Each flank of a toy worm has a crank that works two links. The same piece must serve left and right. Distances are outward from the toy's middle plane, in mm.
- Shaft: 2 across, with a flat 0.4 deep, ending at 10.
- Bearing: a 4.35 bore in the tower's wall, outer face at 9.8. On one flank another hub fills the bore up to 5.85.
- Links: two eyes, each 2.4 wide with a 5.2 bore, side by side at 11.7 to 14.1 and 14.3 to 16.7. Their common axis is 3 off the shaft, on the side of the flat.
- Outside them sits a domed cap with a 2.8 peg, 4 long, which keeps the links on.
- Load: 6 N from a link; 39 turns a minute.
- Left and right must not go on out of step.
- Pressed on by a child. 60,000 a year.

Bearing and shaft share one axis and the links turn on another, 3 mm off it and further out, so the crank is a disc with a hub on its inner face and a pin on its outer one. It is injection moulded in ABS.

The hub is 4.2 mm across and reaches in to 6 mm from the middle plane, so the moulded hub runs in the bearing and not the thin shaft. Its socket has a flat on the pin's side. The crank therefore fits one way only, and turned over it serves the other flank in step.

The link pin is 5 mm across because it must also hold the cap's 2.8 mm peg, which leaves about 1 mm of wall. Strength would allow less: 6 N at 4 mm from the disc gives about 2 MPa. The pin ends at 16.9 mm, which leaves gaps of 0.2 mm between disc, eyes and cap. Crush ribs grip both the shaft and the cap's peg.

CAD program (build123d, mm):

```python
"""Crank."""

import math
from functools import cache
from build123d import *

DRAFT = 1
CORE_DRAFT = 0.6  # on the disc's rim, the hub and the link pin; the sockets are straight
GRIP, RIB_RELIEF = 0.2, 0.06  # across a press fit, its crush ribs are this much tight and the rest this much free
RIB_ANGLE, RIB_FLANK = 60, 0.4
LEAD_IN = 0.3
THROW = 3
JOURNAL_D = 4.2
SHAFT_D, SHAFT_FLAT, SHAFT_LENGTH = 2, 0.4, 20
CRANK_D, CRANK_IN, CRANK_OUT, CRANK_HUB = 14, 10.1, 11.5, 6
CRANK_RING = (5, 5.7)
CRANK_PIN_D, CRANK_PIN_OUT, CAP_PEG_D = 5, 16.9, 2.8


def polar(centre, radius, angle):
    return centre[0] + radius * math.cos(math.radians(angle)), centre[1] + radius * math.sin(math.radians(angle))


def level(z):
    return Plane.XY.offset(z)


def stud(places, d, start, end, taper=CORE_DRAFT, mode=Mode.ADD):
    """Round bosses or holes, d across at the height start and narrowing toward the height end."""
    height, upright = abs(end - start), (Align.CENTER, Align.CENTER, Align.MIN)
    with Locations(*(Location((*at, start), (0 if end > start else 180, 0, 0)) for at in places)):
        if taper:
            Cone(d / 2, d / 2 - height * math.tan(math.radians(taper)), height, align=upright, mode=mode)
        else:
            Cylinder(d / 2, height, align=upright, mode=mode)


def rib(edge, heading):
    """The section of a narrow crush rib: it yields at about 10 N a millimetre, long before the hub round it would crack."""
    return [edge, *(polar(edge, RIB_FLANK, heading + 180 + side * RIB_ANGLE / 2) for side in (-1, 1))]


def ribbed_socket(places, d, start, end, heading=0, flat=0, taper=0):
    """Twelve-sided holes for pins d across, which bear on three crush ribs. With a flat toward heading, a pin goes in one way round only."""
    depth = abs(end - start)
    mouth = d + RIB_RELIEF + 2 * depth * math.tan(math.radians(taper))
    with BuildPart(mode=Mode.PRIVATE) as core:
        slab([polar((0, 0), mouth / 2 / math.cos(math.radians(15)), angle) for angle in range(15, 360, 30)], 0, depth, taper)
        with BuildSketch():
            if flat:
                with Locations((d + RIB_RELIEF / 2 - flat, 0)):
                    Rectangle(d, d)
            for angle, back in ((0, flat), (120, 0), (240, 0)):
                Polygon(*rib(polar((0, 0), (d - GRIP) / 2 - back, angle), angle + 180), align=None)
        extrude(amount=depth, mode=Mode.SUBTRACT)
        stud([(0, 0)], mouth + LEAD_IN, 0, LEAD_IN + 0.1 + flat, 45)
    with Locations(*(Pos(*at, start) * Rot(0, 0, heading) * Rot(0 if end > start else 180, 0, 0) for at in places)):
        add(core.part, mode=Mode.SUBTRACT)


def outline(points, z=0, inset=0):
    """A polygon at the height z, facing up."""
    area = sum(a[0] * b[1] - a[1] * b[0] for a, b in zip(points, points[1:] + points[:1]))
    with BuildSketch(level(z)) as sketch:
        Polygon(*(points if area > 0 else points[::-1]), align=None)
        if inset:
            offset(amount=-inset, kind=Kind.INTERSECTION)
    return sketch.sketch


def slab(points, start, end, taper=DRAFT, inset=0, mode=Mode.ADD):
    """A polygon drawn up from the height start to the height end, with drafted sides."""
    with BuildPart() as plate:
        extrude(outline(points, start, inset), end - start)
        if taper:
            draft(plate.faces().sort_by(Axis.Z)[1:-1], level(start), taper)
    add(plate.part, mode=mode)


@cache
def make_crank():
    pin = [(THROW, 0)]
    with BuildPart() as part:
        stud([(0, 0)], CRANK_D, CRANK_IN, CRANK_OUT)
        chamfer(part.edges().group_by(Axis.Z)[-1], 0.3)
        with BuildSketch(level(CRANK_OUT)):
            Circle(CRANK_RING[1])
            Circle(CRANK_RING[0], mode=Mode.SUBTRACT)
        extrude(amount=-0.25, mode=Mode.SUBTRACT)
        stud([(0, 0)], JOURNAL_D, CRANK_IN, CRANK_HUB)
        stud(pin, CRANK_PIN_D, CRANK_OUT, CRANK_IN, 0)
        stud(pin, CRANK_PIN_D, CRANK_OUT, CRANK_PIN_OUT)
        chamfer(part.edges().group_by(Axis.Z)[-1] + part.edges().group_by(Axis.Z)[0], 0.2)
        # The socket's flat lies toward the pin
        ribbed_socket([(0, 0)], SHAFT_D, CRANK_HUB, SHAFT_LENGTH / 2, flat=SHAFT_FLAT)
        ribbed_socket(pin, CAP_PEG_D, CRANK_PIN_OUT, CRANK_OUT)
    return part.part


result = make_crank()
```
